A removable panel on a granulator hides a running belt and a coupling. Whoever is about to unscrew it has to see a warning on it first. Design the plate for that warning.

- It sits flat on the panel, which is 3 mm thick and has four 3.1 mm holes on a rectangle of 88 x 43 mm.
- The rivets for these holes are 3 mm thick, with heads about 5.2 mm across and a grip of 4 mm in all.
- Two hand grips flank it. Their inner edges lie 198.5 mm to the left and right of the rectangle's centre.
- It carries no load, but is wiped wet and brushed by sleeves, so it needs rounded corners and no burrs.
- 12 a year are needed.

The rivets fix the thickness: 4 mm of grip less the panel's 3 mm leaves 1 mm. A plate this thin carries no load, so I take aluminium 5052, which does not rust where its paint gets scratched.

The outline is 97 x 52 mm. That puts each hole's centre 4.5 mm from two edges. A rivet head reaches 2.6 mm from the centre, so almost 2 mm of plate shows round it, and the area inside the rivets stays free for the warning. The plate reaches only 48.5 mm to either side of its centre, far from the grips.

The laser cuts outline and four 3.1 mm holes together. The corners have a radius of 2 mm, and tumbling takes off the burrs before the plate is painted. The blue planned for it is wrong: on a safety sign blue gives an order, while a warning is black on yellow. The plate must be painted yellow before it goes onto the panel. The warning's symbol and wording are still to be chosen.

CAD program (FreeCAD, mm):

```python
"""Warning sign."""

import FreeCAD as App
import Part
from FreeCAD import Vector

SIGN_W = 97
SIGN_H = 52
SIGN_T = 1
SIGN_RIVETS = (88, 43)


def corners(w, h, z=0):
    return [Vector(x * w / 2, y * h / 2, z) for x in (-1, 1) for y in (-1, 1)]


def rounded(w, h, r, t):
    """A rectangular plate with round corners."""
    plate = Part.makeBox(w, h, t, Vector(-w / 2, -h / 2, 0))
    upright = [e for e in plate.Edges if e.BoundBox.ZLength > t / 2]
    return plate.makeFillet(r, upright)


def drill(shape, places, d, depth):
    """Holes that run into the piece against z."""
    return shape.cut([Part.makeCylinder(d / 2, depth, p, Vector(0, 0, -1)) for p in places])


sign = rounded(SIGN_W, SIGN_H, 2, SIGN_T)
sign = drill(sign, corners(*SIGN_RIVETS, SIGN_T), 3.1, SIGN_T)

result = sign
Part.show(result)
```
